In each of our robot's two main joints, a wave generator's hub slides onto a keyed motor shaft and must be kept from creeping off. Please design the piece that retains it.

The hub is 22 mm outside with a 14 mm bore. Its end face stands 0.3 mm beyond the end of the shaft, and its other end rests on a shoulder. The shaft has an M5 thread in its end; the screw's head is 8.5 mm across. Allow 1 kN of tightening force; the gear's own thrust is only about 100 N. The piece turns with the shaft at up to 5,000 rpm, in grease, and mustn't stand out beyond the hub. We need 1,000 a year.

A plain disc does this. At 20 mm it stays 1 mm inside the hub's edge all round, and bears on a ring 3 mm wide outside the 14 mm bore. The 5.5 mm hole passes the M5 screw.

Thickness is the real choice, because the disc bridges the bore. With 1 kN between the head's mean radius of 3.5 mm and the hub's of 8.5 mm, the moment across a diameter is 1,000 × 5 / π = 1,590 N mm. At 2.5 mm thick the section resists with 14.5 × 2.5² / 6 = 15.1 mm³, so 105 MPa. At 1.5 mm it would see 293 MPa, and soft sheet would dish.

It is laser cut from DC01, tumbled to take off the burr, and zinc plated. Being flat and symmetrical, it can't be fitted the wrong way round.

The part in build123d (millimetres):

```python
"""Generator washer."""

from build123d import *

CLEAR = {3: 3.4, 4: 4.5, 5: 5.5, 8: 9}
SHEET = 2.5
GENERATOR_WASHER_D = 20
UP = (Align.CENTER, Align.CENTER, Align.MIN)
ORIGIN = [(0, 0)]


def disc(d, z0, z1, at=ORIGIN, mode=Mode.ADD, plane=Plane.XY):
    with Locations(*[plane * Pos(x, y, min(z0, z1)) for x, y in at]):
        Cylinder(d / 2, abs(z1 - z0), align=UP, mode=mode)


def bore(d, z0, z1, at=ORIGIN, plane=Plane.XY):
    disc(d, z0, z1, at, Mode.SUBTRACT, plane)


d = GENERATOR_WASHER_D
hole = CLEAR[5]
thick = SHEET

with BuildPart() as ring:
    disc(d, 0, thick)
    bore(hole, 0, thick)

result = ring.part
```
